Design the turning ring of a gear unit's output bearing. It carries a rigid gear and the customer's link. Depths count back from its front face, on which the gear's flange sits.

- Gear: spigot 38.495 mm across, 5.4 mm long, chamfered 0.3 mm at its end, with an O-ring of 0.6 mm cord round it at depth 1.1; four M2.5 screws at 0° and every 90° on a 43 mm circle, reaching in 3.2 mm.
- Link: eight M3 screws on the same circle, at 22.5° and every 45°, reaching in up to 4.5 mm.
- Bearing: 3.5 mm rollers crossed at 45°, on a 53 mm circle at depth 5.2, in an outer ring of 53.6 mm bore. The link loads the ring sideways with 370 N, 100 mm in front of the rollers; with the 37 N m of tilt that this makes, the worst roller carries 260 N.
- Seal: its lip runs on 49 mm at depth 0.8; its body starts at depth 1.4.
- A flexible diaphragm lies at depth 9.1 and moves up to 0.3 mm forward, most near the middle. Its toothed tube, 35.5 mm across, passes through at assembly; behind the teeth it is 34.5 mm across, and a knee of 1.26 mm radius joins it to the diaphragm.
- Grease inside; 5,000 a year.

Rollers and a seal lip both run on this ring, so it is 100Cr6, turned from tube, with raceway and seal track induction hardened and ground. The threads stay tough.

At 52.4 mm across it leaves a 0.6 mm gap to the outer ring. The front steps down to 49 mm for the lip, with the shoulder at depth 1.7, 0.3 mm clear of the seal's body.

The spigot's seat is 5.6 mm deep, so the gear lands on its flange and not on the spigot's end. The 36 mm bore behind it passes the toothed tube with 0.25 mm all round.

The rear face stops at depth 8.7, 0.4 mm from the diaphragm. From 48 mm inward it is dished by up to 0.3 mm, because the diaphragm moves most there.

Space for threads is tight: 0.75 mm of wall stays between the M3 threads and the seat, and about 1.1 mm to the raceway.

The model, in FreeCAD:

```python
"""Inner ring. The output: inner raceway, seal track, and the threads for the circular spline (the rigid gear) and the link.

Heights count forward from the unit's rear face. The ring's front face, from which the brief's depths count back, is at z = 13.
"""

import math
import FreeCAD as App
import Part
from FreeCAD import Vector

UNIT_H = 17.5
EDGE = 0.3  # chamfer on outer edges and lead-ins
BREAK = 0.15  # chamfer on hole mouths and thin edges
ROOT = 0.5  # radius in the inside corners of hardened rings
TAP_DRILL = {2: 1.6, 2.5: 2.05, 3: 2.5}  # ISO metric coarse
TAP_RUN_OUT = 1  # drilled depth under a blind thread
OUTPUT_D = 49  # the seal lip's track
OUTPUT_PCD = 43
OUTPUT_SCREW = 3
OUTPUT_SPREAD = 22.5  # a free hole to each side of every spline screw
OUTPUT_THREAD_L = 4.5
FACE_WIDTH = 4.5
RACE_D, RACE_Z = 53, 7.8  # the rollers' circle
RACE_GAP = 0.6  # between the rings
RELIEF_W = 0.8  # the grinding wheel's run-out at the root of each vee
INNER_BOTTOM, INNER_SHOULDER = 4.3, 11.3  # clear of the diaphragm and of the seal
INNER_BORE, INNER_CLEAR = 36, 0.5  # clear of the teeth as they pass, and of the knee
INNER_DISH_D, INNER_DISH = 48, 0.3  # the rear face is dished for the diaphragm, which moves forward, most near the middle
ROLLER_D = 3.5
VEE = ROLLER_D / math.sqrt(2)  # from the rollers' circle to the root of a 90 degree vee
INNER_D = RACE_D - RACE_GAP
INNER_TOP = UNIT_H - FACE_WIDTH
SPLINE_SCREW = 2.5
SPLINE_SCREWS = 4
SPLINE_THREAD_L = 4
SPIGOT_D = 38.5
SPIGOT_SEAT_L = 5.6
SPLINE_SCREW_ANGLES = [k * 360 / SPLINE_SCREWS for k in range(SPLINE_SCREWS)]
OUTPUT_ANGLES = [a + side * OUTPUT_SPREAD for a in SPLINE_SCREW_ANGLES for side in (-1, 1)]


def on_circle(d, angles, z=0):
    return [Vector(d / 2 * math.cos(math.radians(a)), d / 2 * math.sin(math.radians(a)), z) for a in angles]


def turned(*corners):
    """A solid of revolution about Z, from the corners of half its cross-section given as (diameter, height)."""
    points = [Vector(d / 2, 0, z) for d, z in corners]
    face = Part.Face(Part.makePolygon(points + points[:1]))
    return face.revolve(Vector(0, 0, 0), Vector(0, 0, 1), 360)


def rims(part, *places):
    """The circular edges at each (diameter, height)."""
    circles = [e for e in part.Edges if isinstance(e.Curve, Part.Circle)]
    return [e for e in circles if any(abs(2 * e.Curve.Radius - d) < 1e-3 and abs(e.Curve.Center.z - z) < 1e-3 for d, z in places)]


def raceway(side):
    """The vee in the outer (1) or the inner (-1) ring."""
    root, neck = RACE_D + side * 2 * VEE, RACE_D + side * (2 * VEE - RELIEF_W)
    low, high = RACE_Z - RELIEF_W / 2, RACE_Z + RELIEF_W / 2
    return turned((RACE_D, RACE_Z - VEE), (neck, low), (root, low), (root, high), (neck, high), (RACE_D, RACE_Z + VEE))


def blind_thread(size, length):
    """A tapped hole down from the origin, plain at its major diameter."""
    drill, bottom = TAP_DRILL[size], -length - TAP_RUN_OUT
    return turned((0, 0), (size + 2 * BREAK, 0), (size, -BREAK), (size, -length), (drill, -length), (drill, bottom), (0, bottom))


seat, dish = INNER_TOP - SPIGOT_SEAT_L, INNER_BOTTOM + INNER_DISH
ring = turned((INNER_BORE, dish), (INNER_DISH_D, INNER_BOTTOM), (INNER_D, INNER_BOTTOM), (INNER_D, INNER_SHOULDER),
              (OUTPUT_D, INNER_SHOULDER), (OUTPUT_D, INNER_TOP), (SPIGOT_D, INNER_TOP), (SPIGOT_D, seat), (INNER_BORE, seat))
ring = ring.makeChamfer(EDGE, rims(ring, (INNER_D, INNER_BOTTOM), (OUTPUT_D, INNER_TOP), (SPIGOT_D, INNER_TOP)))
ring = ring.makeChamfer(INNER_CLEAR, rims(ring, (INNER_BORE, dish)))
ring = ring.makeFillet(ROOT, rims(ring, (OUTPUT_D, INNER_SHOULDER), (SPIGOT_D, seat)))
ring = ring.cut(raceway(-1))

output_thread = blind_thread(OUTPUT_SCREW, OUTPUT_THREAD_L)
spline_thread = blind_thread(SPLINE_SCREW, SPLINE_THREAD_L)
threads = [output_thread.translated(p) for p in on_circle(OUTPUT_PCD, OUTPUT_ANGLES, INNER_TOP)]
threads += [spline_thread.translated(p) for p in on_circle(OUTPUT_PCD, SPLINE_SCREW_ANGLES, INNER_TOP)]

result = ring.cut(threads)
Part.show(result)
```
